The left leg of a walking toy is a hollow shell in two halves, and this outer half closes it and carries the outer ends of the hip and ankle pins while the leg rocks 8 degrees each way. From the hip axis at the seam between the halves, the 5 mm hip pin ends 6.5 mm outward, with a 9 mm clip just inside the seam that is fitted after the leg is closed; a hanging bar's eye and its pin end 2 mm outward, 15 mm behind the hip, and the bar must not slide off; the 3 mm ankle pin ends 26 mm outward, 70 mm below the hip. The foot, whose side is 21 mm outward at the ankle and 23.3 mm outward 10 mm lower, pitches below and reaches up into the shell, the ankle may be pulled sideways with 30 N, and 100,000 are needed a year.

It is a large visible shell with bearings inside, so I mould it in orange ABS with 1.6 mm walls. They grow to 3.1 mm under the raised plates of shin and thigh and to 2.8 mm round the knee, since nothing is cored behind these. The plates therefore set the cooling time, nearly four times that of a 1.6 mm wall, and they may sink or warp the shell. So before the mould is cut, plates and knee must be hollowed from inside until 1.6 mm is left, counted from the louvres' floors where there are any. It parts on the leg's seam, and all its bosses point that way.

The hip boss starts 1 mm outward of the seam, 1.2 mm clear of the clip. Its 5.2 mm bore has a chamfered mouth, since the whole leg slides onto the pin. The thigh stays open at the top, so the clip can go in after the halves are joined.

A rib 1.3 mm thick stands 0.4 mm outside the hanging bar's eye and keeps it on its pin, which saves a clip. At the ankle, a 21 mm boss takes the last 2.4 mm of the pin in a blind hole, so no steel shows. The boss is cored round the hole to avoid a thick lump. The lower edge is arched over the foot. Three bosses take screws from the inner half.

The part in build123d (millimetres):

```python
"""Left leg outer.

x runs outward from the robot's middle, y to its back and z up from the floor. The hip axis meets the seam at (26, -7, 104).
"""

import functools
import math
from bisect import bisect
from itertools import accumulate
from build123d import *

CUT = Mode.SUBTRACT
INNER = -1
OUTER = 1
WALL = 1.6
RIB = 1.3
DRAFT = 1
PILOT_D = 1.85
SCREW_CLEAR = 2.5
BOSS_D, SPIGOT_D, WELL_D, WELL_OUTSIDE = 4.3, 4, 5, 7.4
SPIGOT, SCREW_SEAT = 1.2, 2.7  # a boss enters the other half by SPIGOT; the screw's head bears SCREW_SEAT from the seam
HIP_Z = 104
ANKLE_Z = 34
HIP_Y, LINK_Y = -7, 8  # hip and ankle lie ahead of the centre of mass and the hanging bar behind it, so the weight takes up their play
HIP = (HIP_Y, HIP_Z)
ANKLE = (HIP_Y, ANKLE_Z)
FOOT_X = 29.5
HIP_D = 5
PIN_D = 3
PLAY = 0.12
HIP_PIN = 65
HANGER_PIN = 56
ANKLE_PIN = 45
HIP_CLIP_X = 25.1
HIP_CLIP_T = 0.7
LEG_SPLIT = 26
LEG = [(30, 22, 8.2, 50.8, 3.6, 3.6), (39, 21.3, 8.5, 50.3, 3.5, 3.5), (48, 19, 9.4, 48, 3.2, 3.2), (57, 17, 10.9, 44.7, 3, 3), (66, 15.5, 12, 41.2, 2.7, 2.8),
       (76, 15.5, 11.9, 39.9, 2.6, 2.9), (87, 15.5, 11.5, 39.2, 2.6, 3.2), (97, 15.5, 11.5, 38.6, 2.5, 4), (104, 15, 11.5, 37.4, 2.4, 4),
       (109, 13.8, 11.5, 35, 2.3, 4), (113.5, 11.5, 11.5, 30.8, 2.2, 4)]
KNEE_Z, KNEE_D, KNEE_X = 75.5, 13.5, (7.7, 43.9)
SHIN_GROOVES = 43.3, 54
ANKLE_D, ANKLE_IN, ANKLE_OUT, ANKLE_BEVEL = 21, 20.1, 25, 1.3  # the boss's inner edge is bevelled to clear the foot
LEG_SCREWS = [(-14.3, 49), (14.3, 49), (0, KNEE_Z)]
THIGH_TILT = 5  # degrees that the thigh's hidden top falls toward the back, where it rises most in a stride


def level(axis, height):
    return {"x": Plane.YZ.offset(height), "y": Plane.XZ.offset(-height), "z": Plane.XY.offset(height)}[axis]


def rect(u0, u1, v0, v1, radius=0):
    return [(u, v, radius) for u, v in ((u0, v0), (u1, v0), (u1, v1), (u0, v1))]


def both(half):
    """A symmetric outline from its half."""
    return [*half, *((-c[0], *c[1:]) for c in half[::-1] if c[0])]


def outline(corners, inset=0):
    """A closed wire through corners (u, v) or (u, v, radius), moved inward by inset."""
    points = [Vector(*c[:2]) for c in corners]
    hand = math.copysign(1, sum(a.cross(b).Z for a, b in zip(points, points[1:] + points[:1])))
    ends = []
    for k, corner in enumerate(corners):
        come, go = (points[k] - points[k - 1]).normalized(), (points[(k + 1) % len(points)] - points[k]).normalized()
        turn = math.atan2(come.cross(go).Z, come.dot(go))
        at = points[k] + Vector(-come.Y - go.Y, come.X + go.X) * (hand * inset / (1 + math.cos(turn)))
        if len(corner) > 2 and corner[2]:
            radius = max(corner[2] - inset * math.copysign(1, turn * hand), 0.2)
            reach = radius * math.tan(abs(turn) / 2)
            ends.append((at - come * reach, at + (go - come).normalized() * (radius / math.cos(turn / 2) - radius), at + go * reach))
        else:
            ends.append((at,))
    edges = []
    for here, after in zip(ends, ends[1:] + ends[:1]):
        if len(here) > 1:
            edges.append(Edge.make_three_point_arc(*here))
        edges.append(Edge.make_line(here[-1], after[0]))
    return Wire(edges)


def tiers(axis, corners, *steps):
    """An outline drawn along the axis through steps (height, inset): drafted walls and bevels."""
    return Solid.make_loft([level(axis, height) * outline(corners, inset) for height, inset in steps], ruled=True)


def slab(axis, corners, start, end, draft=DRAFT, inset=0):
    """An outline extruded from start to end, narrowing by the draft (widening if that is negative)."""
    if not draft:
        return Solid.extrude(Face(level(axis, start) * outline(corners, inset)), level(axis, end).origin - level(axis, start).origin)
    return tiers(axis, corners, (start, inset), (end, inset + abs(end - start) * math.tan(math.radians(draft))))


def turned(axis, centre, profile):
    """A profile of corners (radius, height[, corner radius]) revolved about the axis through centre."""
    way = Vector(*(float(axis == a) for a in "xyz"))
    origin = level(axis, 0).from_local_coords(centre)
    out = level(axis, 0).x_dir * 0.6 + level(axis, 0).y_dir * 0.8
    return Solid.revolve(Face(Plane(origin, x_dir=out, z_dir=out.cross(way)) * outline(profile)), 360, Axis(origin, way))


def rod(axis, centre, diameter, start, end, draft=0.5):
    """A pin, boss or hole of that diameter at start, narrowing toward end by the draft (widening if that is negative)."""
    return turned(axis, centre, [(0, start), (diameter / 2, start), (diameter / 2 - abs(end - start) * math.tan(math.radians(draft)), end), (0, end)])


def lead_in(axis, centre, diameter, mouth, way, size=0.4):
    """The chamfer at the mouth of a hole that runs that way from it."""
    return turned(axis, centre, [(0, mouth - way * 0.05), (diameter / 2 + size + 0.05, mouth - way * 0.05), (diameter / 2 - 0.1, mouth + way * (size + 0.1)), (0, mouth + way * (size + 0.1))])


def boss(axis, centre, seam, side, depth=40):
    """The boss that a screw bites in, in the half on that side."""
    return rod(axis, centre, BOSS_D, seam - side * 2, seam + side * depth, -0.5)


def spigot(axis, centre, seam, side):
    """The boss's end, which enters the other half and sets it."""
    return turned(axis, centre, [(r, seam - side * h) for r, h in ((0, 0), (SPIGOT_D / 2, 0), (SPIGOT_D / 2, SPIGOT - 0.3), (SPIGOT_D / 2 - 0.3, SPIGOT), (0, SPIGOT))])


def pilot(axis, centre, seam, side, depth):
    return rod(axis, centre, PILOT_D, seam - side * (SPIGOT + 1), seam + side * depth)


def well_tube(axis, centre, seam, side, depth=40):
    """The tube round a screw's well, in the half on that side."""
    return rod(axis, centre, WELL_OUTSIDE, seam - side * 2, seam + side * depth, -0.5)


def well(axis, centre, seam, side, depth=40):
    """The socket for the boss's spigot, the screw's hole, and the well for its head."""
    socket = SPIGOT_D / 2 + 0.08
    steps = [(0, -1), (socket + 0.3, -1), (socket + 0.3, 0), (socket, 0.3), (socket, SPIGOT), (SCREW_CLEAR / 2, SPIGOT), (SCREW_CLEAR / 2, SCREW_SEAT),
             (WELL_D / 2, SCREW_SEAT), (WELL_D / 2 + depth * math.tan(math.radians(0.6)), depth), (0, depth)]
    return turned(axis, centre, [(r, seam + side * h) for r, h in steps])


def screw_ribs(axis, places, seam, side, head_side):
    return [(well_tube if side == head_side else boss)(axis, at, seam, side) for at in places]


def screwed(shell, axis, places, seam, side, head_side, depths):
    """The half with its wells cut, or with its spigots and pilot holes."""
    with BuildPart() as half:
        add(shell)
        if side == head_side:
            add([well(axis, at, seam, side) for at in places], mode=CUT)
        else:
            add([spigot(axis, at, seam, side) for at in places])
            add([pilot(axis, at, seam, side, depth) for at, depth in zip(places, depths)], mode=CUT)
    return half.part


def section(x, y0, y1, z0, z1, n, mid, slope, side, dip=0):
    """The outline across X at x: y0 to y1 wide at height mid, z0 to z1 high. n: 2 an ellipse, 6 nearly square, (above, below) if they differ.
    Both halves lean in from mid by slope, the draft; their crowns lie back from x by dip."""
    y, half, edges = (y0 + y1) / 2, (y1 - y0) / 2, []
    for high, power in zip((z1 - mid, z0 - mid), n if isinstance(n, tuple) else (n, n)):
        lean = min(slope * abs(high), 0.6 * half)
        turns = [k * math.pi / 400 for k in range(401)]
        rise = [abs(math.sin(t)) ** (2 / power) if 0 < k < 400 else 0 for k, t in enumerate(turns)]
        fine = [(y + (half - lean * r) * math.copysign(abs(math.cos(t)) ** (2 / power), math.cos(t)), mid + high * r) for t, r in zip(turns, rise)]
        run = [0, *accumulate(math.dist(a, b) for a, b in zip(fine, fine[1:]))]
        spots = [(bisect(run, s := run[-1] * k / 12) - 1, s) for k in range(1, 12)]
        points = [fine[0], *([a + (b - a) * (s - run[i]) / (run[i + 1] - run[i]) for a, b in zip(fine[i], fine[i + 1])] for i, s in spots), fine[-1]]
        ways = [Vector(0, -lean, way * high).normalized() * (run[-1] / 12) for way in (1, -1)]
        edges.append(Edge.make_spline([Vector(x - dip * ((p[1] - mid) / high) ** 2, *p) for p in points], ways, parameters=list(range(13)), scale=False))
    return Wire([edges[side < 0], Edge.make_line((x, y0, mid), (x, y1, mid))] if side else edges)


def rounded(s, depth, how):
    """Rows that close the end s over depth: a "dome", or a barrel about "y"."""
    x, y0, y1, z0, z1, n, mid = s
    y, out = (y0 + y1) / 2, []
    for f in (0.12, 0.2, 0.3, 0.4, 0.5, 0.6, 0.7, 0.8, 0.87, 0.93, 0.97, 0.99, 1):
        fy = f if how == "dome" else 1
        out.append((x + depth * (1 - math.sqrt(1 - f * f)), y + (y0 - y) * fy, y + (y1 - y) * fy, mid + (z0 - mid) * f, mid + (z1 - mid) * f, n, mid))
    return out


def even(rows):
    """Rows at even steps, on curves that pass through the given ones and never overshoot them."""
    flat = [(*r[:5], *(r[5] if isinstance(r[5], tuple) else (r[5], r[5])), r[6]) for r in rows]
    steps = [math.hypot(b[0] - a[0], max(abs(v - u) for u, v in zip(a[1:5], b[1:5]))) for a, b in zip(flat, flat[1:])]
    rates = [[(v - u) / h for u, v in zip(a, b)] for a, b, h in zip(flat, flat[1:], steps)]
    slopes = [rates[0], *([2 * p * q / (p + q) if p * q > 0 else 0 for p, q in zip(a, b)] for a, b in zip(rates, rates[1:])), rates[-1]]
    out, count = [], max(round(sum(steps) / 5), 14)
    for i in range(count):
        s, k = i * sum(steps) / (count - 1), 0
        while k < len(steps) - 1 and s > steps[k]:
            s, k = s - steps[k], k + 1
        t, h = s / steps[k], steps[k]
        r = [(1 + 2 * t) * (1 - t) ** 2 * a + t * (1 - t) ** 2 * h * p + t * t * (3 - 2 * t) * b + t * t * (t - 1) * h * q for a, b, p, q in zip(flat[k], flat[k + 1], slopes[k], slopes[k + 1])]
        out.append((*r[:5], (r[5], r[6]), r[7]))
    return out


def laid(rows, wall, start, end):
    if wall:
        slope = lambda k, i: (rows[min(k + 1, len(rows) - 1)][i] - rows[max(k - 1, 0)][i]) / (rows[min(k + 1, len(rows) - 1)][0] - rows[max(k - 1, 0)][0])
        rows = [(r[0], *(r[i] + wall * math.hypot(1, slope(k, i)) * (1 if i % 2 else -1) for i in range(1, 5)), *r[5:]) for k, r in enumerate(rows)]
    for way, how in ((1, start), (-1, end)):
        first, rest = (rows[0], rows[1:]) if way > 0 else (rows[-1], rows[-2::-1])
        first = (first[0] + way * (wall if how else -0.3 * (wall > 0)), *first[1:])
        rows = ((rounded(first, way * max(how[0] - wall, 1), how[1]) if how else [first]) + rest)[::way]
    return even(rows)


def body(rows, at, wall=0.0, side=0, start=None, end=None, draft=1.5):
    """A smooth solid along at's X through rows (x, y0, y1, z0, z1, n, mid); start and end (depth, how) close it. side gives only what lies above or
    below mid. With a wall it is the room inside, which runs past the seam and past open ends; a negative wall gives the skin of raised panels."""
    rows = [(*r[:6], r[6] - side * (wall > 0)) for r in laid(rows, wall, start, end)]
    near = [(rows[max(k - 1, 0)], rows[min(k + 1, len(rows) - 1)]) for k in range(len(rows))]
    steep = [min(math.hypot(1, max(abs(b[1] - a[1]), abs(b[2] - a[2])) / (b[0] - a[0])), 4) for a, b in near]
    return Solid.make_loft([at * section(*r, math.tan(math.radians(draft)) * s, side) for r, s in zip(rows, steep)])


def band(rows, at, side, *steps):
    """A ring round the body through those rows, ruled through steps (x, how far it stands proud, dip)."""
    rows, wires = even(rows), []
    for x, proud, dip in steps:
        a, b = next(pair for pair in zip(rows, rows[1:]) if pair[1][0] > x)
        mix = lambda u, v: u + (v - u) * (x - a[0]) / (b[0] - a[0])
        sizes = [mix(a[k], b[k]) + proud * (-1) ** k for k in range(1, 5)]
        wires.append(at * section(x, *sizes, tuple(map(mix, a[5], b[5])), a[6], math.tan(math.radians(1.5)), side, dip))
    return Solid.make_loft(wires, ruled=True)


SIDEWAYS = Plane((0, 0, 0), x_dir=(0, 0, 1), z_dir=(1, 0, 0))  # rows run up, and the halves are inner and outer


def raised(skin, *prisms):
    """The panels of a larger skin that lie in the prisms."""
    return [panel for prism in prisms for panel in (skin & prism).solids()]


def sunk(skin, *prisms):
    """The grooves, down to a smaller skin, that lie in the prisms."""
    return [groove for prism in prisms for groove in (prism - skin).solids()]


LEG_ROWS = [(z, -half, half, inner, outer, (n_out, n_in), LEG_SPLIT) for z, half, inner, outer, n_out, n_in in LEG]


@functools.cache
def leg_body(side, wall=0):
    return body(LEG_ROWS, SIDEWAYS, wall, side)


def leg_top():
    """The thigh is open at the top, and cut lower toward the robot's middle, in the inner half."""
    cut = slab("y", [(5, 109.3), (17, 109.8), (23, 112.5), (LEG_SPLIT, 112.7), (40, 112.1), (40, 120), (5, 120)], -30, 30, 0)
    return cut.rotate(Axis((0, *HIP), (1, 0, 0)), -THIGH_TILT)


def leg_arch():
    """The arch over the foot."""
    return slab("y", [(5, 5), (5, 30.2), (10.5, 31), (18.5, 38, 9), (LEG_SPLIT, 38.8), (40, 38.1, 9), (48.5, 31), (55, 30.2), (55, 5)], -30, 30, 0)


def knee_room():
    return rod("x", (0, KNEE_Z), KNEE_D - 3.6, LEG_SPLIT, KNEE_X[1] - WALL, 1)


def ankle_pockets(side):
    """The ankle boss is cored from inside, round the hole for the ankle pin."""
    start, end = FOOT_X + side * (ANKLE_IN - 3), FOOT_X + side * (ANKLE_OUT - WALL)
    return [rod("x", (0, ANKLE_Z), 15.2, start, end, 1.5) - rod("x", ANKLE, PIN_D + 3, start - side, end + side, -1), rod("x", ANKLE, PIN_D + PLAY + 0.08, start, FOOT_X + side * (ANKLE_PIN / 2 + 0.4))]


def leg_half(side, ribs):
    far, knee, ankle = LEG_SPLIT + side * 32, KNEE_X[side > 0], [FOOT_X + side * x for x in (ANKLE_IN, ANKLE_OUT)]
    plates = [slab("x", both([(16.5, 33), (15.5, 41, 8), (11.5, 56, 20), (10.3, 64.6, 1.5)]), LEG_SPLIT - side, far)]
    if side == OUTER:
        plates.append(slab("x", both([(7.5, 86.5, 2), (8.5, 100, 6), (6, 106.5, 2)]), LEG_SPLIT - 1, far))
    with BuildPart() as room:
        add([leg_body(side, WALL), knee_room()] if side == OUTER else leg_body(side, WALL))
        add(ribs, mode=CUT)
    with BuildPart() as half:
        add(leg_body(side))
        for z in SHIN_GROOVES:
            add(slab("z", rect(0, 60, -30, 30), z - 0.9, z + 0.9, 0) - band(LEG_ROWS, SIDEWAYS, side, (z - 1.2, 0.6, 0), (z, -0.55, 0), (z + 1.2, 0.6, 0)), mode=CUT)
        add(band(LEG_ROWS, SIDEWAYS, side, (60.8, -1.1, 0), (61.6, -0.8, -3.4), (62.9, 0.45, -3.2), (66.4, 0.4, 0), (67.2, 1.1, 0), (76, 1.2, 2), (83.9, 1.1, 4), (85.6, -0.9, 4), (86.5, -1.1, 0)))  # knee, over a crescent
        add(raised(leg_body(side, -1.5), *plates))
        louvres = [slab("x", rect(-8.5, 8.5, z, z + 1.9, 0.7), LEG_SPLIT + side * 14, far, -1) for z in (46.3, 50.2, 54.1)]
        if side == OUTER:  # the thigh's plate is ribbed too
            louvres += [slab("x", rect(-5.5, 5.5, z, z + 1.2, 0.5), 36, far, -1) for z in range(89, 102, 3)]
        add(sunk(leg_body(side, -0.6), *louvres), mode=CUT)
        add(turned("x", (0, KNEE_Z), [(0, knee - side * 6), (KNEE_D / 2 + 0.2, knee - side * 6), (KNEE_D / 2, knee, 1.3), (0, knee)]))
        add(room, mode=CUT)
        add([leg_top(), leg_arch()], mode=CUT)
        add(turned("x", (0, ANKLE_Z), [(0, ankle[0]), (ANKLE_D / 2 + 0.2, ankle[0]), (ANKLE_D / 2, ankle[1], 2.2), (0, ankle[1])]))
        add(turned("x", (0, ANKLE_Z), [(ANKLE_D / 2 - 1.3, ankle[0] - side * 0.2), (ANKLE_D / 2 + 0.4, ankle[0] - side * 0.2), (ANKLE_D / 2 + 0.4, ankle[0] + side * (ANKLE_BEVEL + 0.2))]) & leg_arch(), mode=CUT)
        add(ankle_pockets(side), mode=CUT)
    return screwed(half.part, "x", LEG_SCREWS, LEG_SPLIT, side, INNER, (11, 11, 16))


def leg_ribs(side, width):
    """Bosses or wells of the screws, and the ties from the shin's two to its wall."""
    ties = [slab("x", rect(y, 1.6 * y, z - width / 2, z + width / 2), LEG_SPLIT - side, LEG_SPLIT + side * 32, -0.5) for y, z in LEG_SCREWS[:2]]
    return screw_ribs("x", LEG_SCREWS, LEG_SPLIT, side, INNER) + ties


@functools.cache
def make_left_leg_outer():
    mouth = HIP_CLIP_X + HIP_CLIP_T + 1.2
    keeper = slab("x", rect(LINK_Y - RIB / 2, LINK_Y + RIB / 2, HIP_Z - 6, HIP_Z + 5), HANGER_PIN / 2 + 0.4, 45, -0.5)  # keeps the hanging bar on its pin
    with BuildPart() as half:
        add(leg_half(OUTER, [*leg_ribs(OUTER, BOSS_D - 0.3), rod("x", HIP, HIP_D + 3.2, mouth, 45, -1), keeper]))
        add([rod("x", HIP, HIP_D + PLAY + 0.1, mouth - 0.1, HIP_PIN / 2 + 0.5), lead_in("x", HIP, HIP_D + PLAY, mouth, 1)], mode=CUT)
    return half.part


result = make_left_leg_outer()
```
